Each of a robot's two long belt axes has a small fixed block that holds the jack screw for its idler, which makes 600 blocks a year. The block bolts to a flat 6 mm web with two M4 screws, 17 mm apart across the belt, 37 mm from the idler's axis towards the motor; an M4 x 25 jack screw, parallel to the belt and 5 mm off the web, pushes on the end of the idler's slider, 21 mm from that axis. It must hold 188 N of thrust, since both strands pull on the idler with up to 94 N, and the slider needs 2 mm of outward adjustment with a key reaching the screw's head from the motor side.

The thrust is small, so the screw's thread and its position set the size. A block 10 x 28 x 10 mm, milled from 6061-T6 flat bar, puts the M4 thread at mid-height, 5 mm off the web, so the screw meets the slider squarely. The thread runs the full 10 mm, two and a half diameters, which suits aluminium that is adjusted again in service.

The two fixing holes are 4.5 mm and lie 8.5 mm each side of the jack screw, which leaves 4.25 mm of metal between hole and thread. At 188 N the tilting moment is only 188 x 5 = 940 N mm.

The near face stands 11 mm from the slider. With the 25 mm screw touching it, 4 mm of thread shows behind the block, enough for the 2 mm of adjustment. The jack thread is tapped in a jig, and threads stay masked when the block is anodised.

CAD program (FreeCAD, mm):

```python
"""Tension anchor. Origin on the web's face, midway between the fixing screws, 37 mm from the idler's axis;
x points to the motor and z into the web, so the block lies below zero."""

import FreeCAD as App
import Part
from FreeCAD import Vector

X = Vector(1, 0, 0)
Z = Vector(0, 0, 1)

CLEAR = {3: 3.4, 4: 4.5, 5: 5.5, 6: 6.6}
TENSIONER_T = 10
ANCHOR_SCREWS = [Vector(0, -8.5, 0), Vector(0, 8.5, 0)]


def drilled(d, points, way, through):
    return [Part.makeCylinder(d / 2, through, p, way) for p in points]


anchor = Part.makeBox(10, 28, TENSIONER_T, Vector(-5, -14, -TENSIONER_T))
anchor = anchor.cut(drilled(CLEAR[4], ANCHOR_SCREWS, -Z, TENSIONER_T))
anchor = anchor.cut(drilled(4, [Vector(5, 0, -TENSIONER_T / 2)], -X, 10))

result = anchor
Part.show(result)
```
